Front or rear member of the frame that a bookcase cabinet stands on; two per cabinet, 600 a year.

- Datum: middle of its length; heights from the floor.
- It runs between two steel corner legs, 15 mm square, whose facing sides are 870 apart.
- The cabinet's wooden floor rests on it at a height of 132.
- A cross member, 13 mm square, meets its inner side at the middle and is propped from the floor.
- Four steel lugs, 30 wide and 3 thick, join its inner side at x = ±110 and ±330, flush with its upper face.
- Load: 100 N spread over one half, from books.
- Cleaning tools need 100 clear underneath, so it has up to 32 in height. It may be no wider than the legs.
- Wet mopping; everything around it is joined by heat and then coated.

Steel tube suits a slim member that has to be welded at both ends, at the middle and at four lugs. I take S235, 13 mm square with a 1.5 mm wall. It stands 1 mm inside the legs' faces and leaves 119 mm clear below.

Counted as firm, the propped middle halves the span to 435. The loaded half, taken as simply supported, bends with 100 × 435 / 8 = 5,440 Nmm. On a section modulus of about 219 mm³ that is 25 MPa, and the sag is under 0.5 mm.

The rail is sawn square to 870, so it butts against the legs without shaping. Welding closes both ends. A 3 mm hole in one wall, 60 from an end, lets the heated air out, which would otherwise blow through the last of the weld. Turned upward, it is hidden under the cabinet. Powder coat keeps off rust.

The part in CadQuery (millimetres):

```python
"""Long rail, drawn on end: z runs along it from its end at x = -435, and y points up from its axis, which lies 125.5 above the floor."""

import cadquery as cq

WIDTH = 900
LEG, TUBE, TUBE_R = 15, 13, 2
TUBE_WALL = 1.5
LONG_RAIL_L = WIDTH - 2 * LEG
VENT_D, VENT_Z = 3, 60  # lets the air out of a rail as it is welded shut

size = TUBE
length = LONG_RAIL_L
vented = True

bore = (
    cq.Workplane("XY")
    .rect(size - 2 * TUBE_WALL, size - 2 * TUBE_WALL)
    .extrude(length)
    .edges("|Z")
    .fillet(TUBE_R - TUBE_WALL)
)
bar = (
    cq.Workplane("XY")
    .rect(size, size)
    .extrude(length)
    .edges("|Z")
    .fillet(TUBE_R)
    .cut(bore)
)
if vented:
    vent = (
        cq.Workplane("XZ", origin=(0, 0, VENT_Z))
        .circle(VENT_D / 2)
        .extrude(-size / 2)
    )
    bar = bar.cut(vent)

result = bar
```
